In a robot's spring balancer, two nested compression springs push on this part, and it pulls a rod along. Datum is the rod's end face, positive toward the springs. The rod is 60 mm across, with four M12 threads on a 36 mm circle in its end. The outer spring, 308 mm outside and 236 inside, ends at −3 mm. The inner one, 228 outside and 176 inside, ends at +7 mm. At full stroke they push with 42 and 22 kN, away from the rod. The part travels 150 mm in a 320 mm bore. At rest a lid lies at −30 mm, with a 120 mm opening in its middle. The inside is dry and closed. 1,200 a year.

This is a round, thick disc under 64 kN, so I cast it in ductile iron near its final shape and turn it in two set-ups.

Each spring needs a flat seat and something to centre it. The face therefore rises in steps: a 232 mm step fits inside the outer spring with 2 mm to spare all round, and a 172 mm step does the same for the inner one. The bending grows toward the rod, and the steps follow it with 23, 33 and 43 mm of iron.

The rod sits 17 mm deep in a 60 mm pocket, which keeps it square. Four M12 screws come through from the back and carry the whole pull: 64/4 = 16 kN each, or 190 MPa. Their heads stand in the lid's opening. The plate is 288 mm across, so it clears the bore by 16 mm all round, and its back stays 4 mm off the lid.

The part in build123d (millimetres):

```python
"""Spring plate. Z runs along the rod, positive toward the springs; the rod's end face, the brief's datum, lies at Z = -130."""

import math
from collections import namedtuple
from build123d import *

X, Y, Z = Vector(1, 0, 0), Vector(0, 1, 0), Vector(0, 0, 1)
CUT = Mode.SUBTRACT
Holes = namedtuple("Holes", "name spots out d deep thread pitch tip", defaults=(0, 0, 0.36))  # spots: the mouths; thread: tapped length; tip: of the drill, in radii
Flat = namedtuple("Flat", "name corner far out deep r", defaults=(0,))  # a milled rectangle between two corners; r: of its corners, if it is walled in
Groove = namedtuple("Groove", "name spots out d deep wall")  # for a circlip, in a bore or journal of diameter wall; spots: its lower flank
PITCH = {3: 0.5, 4: 0.7, 5: 0.8, 6: 1, 8: 1.25, 10: 1.5, 12: 1.75, 16: 2, 20: 2.5}
CLEAR = {3: 3.4, 4: 4.5, 5: 5.5, 6: 6.6, 8: 9, 10: 11, 12: 13.5, 16: 17.5}


def point(axis, u, v, level):
    """The point (u, v) of a plane square to an axis: (y, z) for "x", (x, z) for "y", (x, y) for "z"."""
    return Vector({"x": (level, u, v), "y": (u, level, v), "z": (u, v, level)}[axis])


def polar(r, angle, centre=(0, 0)):
    return centre[0] + r * math.cos(math.radians(angle)), centre[1] + r * math.sin(math.radians(angle))


def around(count, first=0):
    return [first + 360 * k / count for k in range(count)]


def spots(axis, level, places):
    return [point(axis, u, v, level) for u, v in places]


def ring(axis, level, pcd, angles, centre=(0, 0)):
    return spots(axis, level, [polar(pcd / 2, a, centre) for a in angles])


def oblong(u0, u1, v0, v1, r=0):
    return [(u0, v0, r), (u1, v0, r), (u1, v1, r), (u0, v1, r)]


LEAD_IN = 0.8
CAN_REAR = -160
ROD_D = 60
ROD_REAR = -130
ROD_PCD = 36
OUTER_SPRING, INNER_SPRING = (308, 36, 6.5, 685, -133), (228, 26, 9.25, 720, -123)  # outside, wire, coils, free length, seat on the piston


def corners(outline):
    """Each corner (u, v, radius) of an outline as the start, middle and end of its arc; a negative radius is a chamfer."""
    out = []
    for before, (u, v, *r), after in zip(outline[-1:] + outline[:-1], outline, outline[1:] + outline[:1]):
        here = Vector(u, v)
        if not r or not r[0]:
            out.append([here])
            continue
        a, b = (Vector(*before[:2]) - here).normalized(), (Vector(*after[:2]) - here).normalized()
        if r[0] < 0:
            out.append([here - a * r[0], here - b * r[0]])
            continue
        half = math.radians(a.get_angle(b)) / 2
        out.append([here + a * (r[0] / math.tan(half)), here + (a + b).normalized() * (r[0] / math.sin(half) - r[0]), here + b * (r[0] / math.tan(half))])
    return out


def rim(outline, lay):
    edges, arcs = [], [[lay(p.X, p.Y) for p in c] for c in corners(outline)]
    for arc, following in zip(arcs, arcs[1:] + arcs[:1]):
        if len(arc) == 3:
            edges.append(Edge.make_three_point_arc(*arc))
        elif len(arc) == 2:
            edges.append(Edge.make_line(*arc))
        if (following[0] - arc[-1]).length > 1e-6:
            edges.append(Edge.make_line(arc[-1], following[0]))
    return Wire(edges)


def sketch(outline, axis, level):
    """A closed outline of lines and tangent arcs, on the plane square to an axis."""
    return Face(rim(outline, lambda u, v: point(axis, u, v, level)))


def turned(profile, axis="z", centre=(0, 0)):
    """A half section (radius, level, corner radius) revolved about an axis through centre."""
    with BuildPart() as part:
        revolve(Face(rim(profile, lambda r, h: point(axis, centre[0] + r, centre[1], h))), Axis(point(axis, *centre, 0), point(axis, 0, 0, 1)))
    return part.part


def drum(d, start, end, axis="z", centre=(0, 0), bore=0, edge=0):
    return turned([(bore / 2, start), (d / 2, start), (d / 2, end, edge), (bore / 2, end)], axis, centre)


def facing(at, out, along=None, turn=0):
    """The place of a part whose own Z points out; its X lies along X where it can."""
    return Plane(at, along or (Y if abs(Vector(out).X) > 0.99 else X - out * out.X), out).location * Rot(0, 0, turn)


def tap_drill(holes):
    return round(holes.d - (holes.pitch or PITCH[holes.d]), 1)


def cutter(cut):
    """The room that a hole, seat, groove or flat takes out."""
    if isinstance(cut, Flat):
        ends = list(zip(cut.corner, Vector(cut.far) + cut.out * cut.deep))
        box = Solid.make_box(*(abs(b - a) for a, b in ends), Plane([min(e) for e in ends]))
        return [box.fillet(cut.r, box.edges().filter_by(Axis((0, 0, 0), cut.out))) if cut.r else box]
    r = cut.d / 2
    if isinstance(cut, Holes) and cut.thread:
        core = tap_drill(cut) / 2
        steps = [(r, -cut.thread), (core, -cut.thread), (core, -cut.deep), (0, -cut.deep - cut.tip * core)] if cut.thread < cut.deep else [(r, -cut.deep), (0, -cut.deep)]
        profile = [(0, 2), (r, 2), *steps]
    elif isinstance(cut, Holes):
        profile = [(0, 2), (r, 2), (r, -cut.deep), (0, -cut.deep - cut.tip * r)]
    elif isinstance(cut, Groove):
        profile = oblong(r, cut.wall / 2 + math.copysign(1, cut.wall - cut.d), 0, cut.deep)
    elif cut.boss:
        b = cut.boss / 2
        profile = [(b, 0), (r, 0), (r, cut.deep), (b - LEAD_IN, cut.deep), (b, cut.deep - LEAD_IN)]
    else:
        profile = [(0, 0), (r, 0), *([(r, cut.deep - LEAD_IN), (r + LEAD_IN, cut.deep)] if cut.fit and cut.lead else [(r, cut.deep)]), (0, cut.deep)]
    tool = turned(profile).solid()
    return [facing(at, cut.out) * tool for at in cut.spots]


def machine(cuts):
    for cut in cuts:
        if not isinstance(cut, Holes):
            add(cutter(cut), mode=CUT)
    if holes := [tool for cut in cuts if isinstance(cut, Holes) for tool in cutter(cut)]:
        add(holes, mode=CUT)


PISTON_BACK, PISTON_HUB = CAN_REAR + 4, ROD_REAR + 17
PISTON = [(0, PISTON_BACK), (134, PISTON_BACK), (144, PISTON_BACK + 10), (144, OUTER_SPRING[4], -1), (116, OUTER_SPRING[4]), (116, INNER_SPRING[4], -2), (86, INNER_SPRING[4]), (86, PISTON_HUB, -2),
          (ROD_D / 2, PISTON_HUB, -1), (ROD_D / 2, ROD_REAR), (0, ROD_REAR)]
PISTON_CUTS = [Holes("screws", ring("z", PISTON_BACK, ROD_PCD, around(4, 45)), -Z, CLEAR[12], ROD_REAR - PISTON_BACK + 1)]


def key_floor(key):
    return (key.shaft - key.height - 1) / 2


def make_key(key):
    with BuildPart() as part:
        extrude(sketch(oblong(-key.width / 2, key.width / 2, key.at - key.length / 2, key.at + key.length / 2, key.width / 2), "x", key_floor(key)), key.height, X)
    return part.part


profile = PISTON
cuts = PISTON_CUTS
keys = ()
clip = None

with BuildPart() as part:
    add(turned(profile))
    if clip:
        add(drum(clip.outer, clip.start, clip.end, bore=clip.groove), mode=CUT)
    machine(cuts)
    for key in keys:
        add(make_key(key), mode=CUT)

result = part.part
```
